As the reaction chamber of a vacuum coating machine is lowered into its vessel, an upright on the vessel's floor must stop it turning before its pipes meet theirs, the first of them 10 mm before it is seated. Four of the pipes stand 131 mm from the axis, and their mouths find their mates from up to 1 mm off. The upright stands 142 mm from the axis on a 304L floor that must stay leak-tight, between floor sheets of radius 136 mm and a wall shield of radius 148.5, and enters a notch in the chamber's flange, 10 mm wide with its inner end at radius 134; seated, the flange lies from 221 to 235 mm above the floor, and its top face is a seal that must stay clear. The chamber grows 2 mm upward and about 1 mm outward at 500 °C, a fitter's hand may push sideways with 20 N, the space holds vacuum or thin nitrogen, and 40 are needed a year.

The chamber has to be free to grow, yet not to turn, so a plain post in a radial notch is enough. It is a flat bar, 5 mm thick and 16 mm wide along the flange's rim, and narrowed to 9.5 mm over its top 16 mm to enter the notch. There it leaves 0.25 mm on each side, and the chamber can move 2 mm outward before the notch's round inner end meets the bar's corners, twice what it grows. Floor sheets and shield are at least 3.5 mm away.

It is 236 mm long. Four of these sit in a blind slot in the floor, where it is welded, so its top stands at 232. That is 11 mm inside the flange, so it engages before the first pipe does at 10, and it stays 3 mm below the seal face. Its shoulders stay 5 mm under the flange.

The floor's designer is asked for the slot, 5.1 mm wide, 22 mm long over its round ends and 4 mm deep, in place of a round socket. The bar is welded there along its two broad faces only, so that gas under it gets out at the slot's ends. So shallow a slot would let it lean, so a jig in the floor's pipe holes keeps its top within 0.2 mm of its place while it is welded.

Drawn 316L flat bar is sawn to length, milled narrower at its top and electropolished. A round tube of 9.5 mm with a 1.5 mm wall would be plainer, and would lead about half as much heat to the floor (38 against 80 mm²). But a push of 20 N at its top would bend it 20 × 232³ / (3 × 193 000 × 312 mm⁴) = 1.4 mm, and with the notch's 0.25 mm that would put the four pipes 1.5 mm off, more than the 1 mm that their mouths catch. With 5 × 16³ / 12 = 1707 mm⁴ the bar bends 0.25 mm, which puts the pipes 0.5 mm off, or 0.65 mm with the jig's 0.2. The push gives 20 × 232 / 213 mm³ = 22 MPa at the floor, so it springs back. Along the notch the bar is more limber: there the same push bends it 2.6 mm, at 70 MPa. That doesn't turn the chamber or reach the shield, and it springs back from that too. The heat it leads from the flange to the floor is at most 0.018 W/mm K × 80 × 480 / 232 = 3 W, besides what its sides take up by radiation.

CAD program (build123d, mm):

```python
"""Chamber locator. Stands in a notch of the reaction flange, which can grow but not turn. z = 0 is its foot, 4 below the vessel's floor."""

from build123d import *

VESSEL_FLOOR = 790
SOCKET = 4
HEATER_R = 142
SEAT_Z = 1025
LOCATOR = (5, 16)  # thickness, and width along the flange's rim: a narrower one would bend too far under a push
LOCATOR_TIP = (9.5, 16)  # width and length of the end that enters the notch
LOCATOR_ANGLE = 120
LOCATOR_TOP = SEAT_Z - 3


def around(radius, angles, z=0):
    return [Rot(0, 0, angle) * Pos(radius, 0, z) for angle in angles]


LOCATOR_AT = around(HEATER_R, [LOCATOR_ANGLE], VESSEL_FLOOR - SOCKET)[0]  # its x points away from the chamber's axis


def block(x, y, z, mode=Mode.ADD):
    """Each side is a pair of limits, or a width about the middle."""
    spans = [side if isinstance(side, tuple) else (-side / 2, side / 2) for side in (x, y, z)]
    with Locations(tuple(sum(span) / 2 for span in spans)):
        Box(*(abs(b - a) for a, b in spans), mode=mode)


thick, width = LOCATOR
tip_width, tip_length = LOCATOR_TIP
length = LOCATOR_TOP - LOCATOR_AT.position.Z

with BuildPart() as part:
    block(thick, width, (0, length - tip_length))
    block(thick, tip_width, (0, length))

result = part.part
```
